To find a robot joint's zero, a probe pushes a small sprung plunger out of a threaded cartridge until it lies deepest in a 90° V notch, 1.5 mm deep, on the next link. Measured from the cartridge's seat, the notched face is 18 mm below and the cartridge's nose 8 mm below, its top is 11 mm above and its closed cap leaves 1.5 mm over that. The plunger slides in a 4.03 mm bore; a return spring of 6 mm outside diameter stands around it on a ledge 1 mm above the seat, is 7.5 mm long at rest and pushes with 1 to 2 N. At rest the plunger must clear the face by 2 mm. Two joints use it, so 1,200 a year, in a dusty shop.

The forces are tiny, but a rusty plunger would stick, so it is turned from free-cutting stainless steel 303. The body is 4 mm thick, 0.03 mm under its bore, and 27.8 mm long. Its upper end stands 0.8 mm above the cartridge, where the probe can press it and the cap still closes.

The lower end tapers over 3 mm to a 1 mm tip. The taper is steeper than the notch, so only the tip's edges touch the two flanks, 0.5 mm above the bottom. The stroke is 2 + 1.5 − 0.5 = 3 mm.

Two grooves, 3.2 mm in diameter and 0.7 mm wide, take standard snap-on clips. The upper clip rests on the spring and is lifted by it. The lower one meets the cartridge's nose, which stops the plunger 2 mm clear of the face.

CAD program (CadQuery, mm):

```python
"""Short gauge pin."""

import cadquery as cq

SHORT_GAUGE = 18
GAUGE_PIN = 4
GAUGE_TIP = 1
GAUGE_GAP = 2
C = 0.5  # chamfer
GAUGE_TOP = 11
GAUGE_CLEAR = 10
GAUGE_CHAMBER_DEPTH = 10
CLIP_GROOVE = 3.2
CLIP_T = 0.6
CLIP_SLOT = 0.7
SPRING_FITTED = 7.5
SPRING_FOOT = GAUGE_TOP - GAUGE_CHAMBER_DEPTH


def gauge_clips(reach):
    """The undersides of a pin's two clips: one stops it under the cartridge, the other sits on the spring."""
    return GAUGE_CLEAR - reach - CLIP_T, SPRING_FOOT + SPRING_FITTED


def gauge_pin(reach):
    tip, top = GAUGE_GAP - reach, GAUGE_TOP + 0.8
    return (
        cq.Workplane("XZ")
        .polyline([
            (0, tip),
            (GAUGE_TIP / 2, tip),
            (GAUGE_PIN / 2, tip + 3),
            (GAUGE_PIN / 2, top - C),
            (GAUGE_PIN / 2 - C, top),
            (0, top),
        ])
        .close()
        .revolve(360, (0, 0, 0), (0, 1, 0))
    )


reach = SHORT_GAUGE

lower, upper = gauge_clips(reach)
pin = gauge_pin(reach)
for z in (lower, upper + CLIP_T - CLIP_SLOT):
    groove = (
        cq.Workplane("XY", origin=(0, 0, z))
        .circle(GAUGE_PIN)
        .circle(CLIP_GROOVE / 2)
        .extrude(CLIP_SLOT)
    )
    pin = pin.cut(groove)

result = pin
```
